- Job: joins the two uprights of a robot's hip and carries the drive that turns the trunk.
- Datum: the drive's vertical axis and the face it sits on; X to the left.
- Drive: body 92 mm, hanging down through the part; flange 110 mm with eight M4 screws on a 102 mm circle.
- Uprights: both end 12 mm below the datum face. Left one: M6 threads at 15 and 42 degrees either side of X on a 124 mm circle, 5 mm dowel holes at 28.5 degrees. Right one: M6 threads at X -60, Y ±7.5, dowel holes at Y ±18.
- Two cover halves, front and back: seats at Y ±62, M3 screws at X ±22, 6 mm down. Inside they leave a 143 mm bore.
- Loads: 350 N m fore and aft, all into the left upright; 140 N m sideways; 204 N m about the axis.
- Indoors; 150 a year.

Both faces are given, so this is a 12 mm plate, and the work lies in fitting three sets of screws round a 92 mm bore. I mill it from 6061-T6, turn it over once, and then stand it on each flat in turn for the threads in the opposite edge.

The outside is 140 mm, which leaves 1.5 mm to the covers. Two flats at Y ±62 give the covers their seats, with M3 threads 7 mm deep in the edge.

The fore-and-aft moment goes through the four left M6. They stand 16 and 41.5 mm from the middle, so an outer one takes 350,000 x 41.5 / 3,960 = 3.7 kN, well within an M6 of class 12.9. Their heads are sunk 6.2 mm, just below the face, and 5.8 mm of metal stays under them.

The dowels are pressed into this part, in 4.98 mm holes, and the uprights slip over them. The dowels set the position and the screws only clamp. The M4 threads run right through the plate.

CAD program (OpenSCAD, mm):

```openscad
// Waist ring.

$fn = 96;

PRESS = 0.02;
LEAD_IN = 0.4;
PITCH = 0.5;       // M3
TAP_DRILL = 2.5;   // M3
CLEAR = 6.6;       // M6
CAP_HEAD = 10;     // M6
DOWEL = 5;

// Joint module sizes
S25_CIRCLE = 102;
S25_COUNT = 8;
S25_SCREW = 4;
S25_CASE = 92;
S32_LIP = 5;
S32_OUT = 24;

RING_D = 140;
RING_PLATE = 12;
LEG_X = 95;
LEG_SEAT_X = LEG_X - S32_OUT - S32_LIP;
WAIST_FLAT = 62;
WAIST_SCREWS = [-22, 22];
HIP_POST_HOLES = [-7.5, 7.5];
HIP_POST_PINS = [-18, 18];
SADDLE_CIRCLE = 124;
SADDLE_SCREWS = [15, 42];
SADDLE_PINS = [28.5];

eps = 0.01;

// A bolt circle from a start angle.
function ring(d, count, start) =
    [for (k = [0 : count - 1]) let (t = start + 360 * k / count) d / 2 * [cos(t), sin(t)]];

function saddle_holes(angles) =
    [for (angle = angles, way = [1, -1]) ring(SADDLE_CIRCLE, 1, way * angle)[0]];

function waist_ring_holes(angles, stations) =
    concat(saddle_holes(angles), [for (y = stations) [RING_PLATE / 2 - LEG_SEAT_X, y]]);

module drill(d, depth) {
    translate([0, 0, -depth - eps])
        cylinder(d = d, h = depth + 2 * eps);
}

// Blind threads, with the tap drill's run-on, in pitches, and its point.
module tap(m, depth, run_on = 2.5) {
    r = TAP_DRILL / 2;
    floor_z = -depth - run_on * PITCH;
    rotate_extrude()
        polygon([[0, eps], [m / 2, eps], [m / 2, -depth], [r, -depth],
                 [r, floor_z], [0, floor_z - 0.6 * r]]);
}

// Hole for a cap screw whose head bears at z = 0.
module counterbore(above, below) {
    cylinder(d = CAP_HEAD + 0.7, h = above);
    translate([0, 0, -below])
        cylinder(d = CLEAR, h = below + eps);
}

// A fitted bore with its lead-in.
module seat(d, depth) {
    rotate_extrude($fn = 360)
        polygon([[0, eps], [d / 2 + LEAD_IN, eps], [d / 2 + LEAD_IN, 0],
                 [d / 2, -LEAD_IN], [d / 2, -depth - eps], [0, -depth - eps]]);
}

// Bore and screw holes that carry a joint module.
module module_seat(thick) {
    seat(S25_CASE, thick);
    for (p = ring(S25_CIRCLE, S25_COUNT, 180 / S25_COUNT))
        translate(p) drill(S25_SCREW, thick);
}

difference() {
    translate([0, 0, -RING_PLATE])
        linear_extrude(RING_PLATE)
            intersection() {
                circle(d = RING_D, $fn = 360);
                square([160, 2 * WAIST_FLAT], center = true);
            }

    module_seat(RING_PLATE);

    for (p = waist_ring_holes(SADDLE_SCREWS, HIP_POST_HOLES))
        translate([p[0], p[1], -6.2]) counterbore(7, 6);

    for (p = waist_ring_holes(SADDLE_PINS, HIP_POST_PINS))
        translate(p) drill(DOWEL - PRESS, RING_PLATE);

    for (way = [1, -1], x = WAIST_SCREWS)
        translate([x, way * WAIST_FLAT, -RING_PLATE / 2])
            rotate([-90 * way, 0, 0])
                tap(3, 7);
}
```
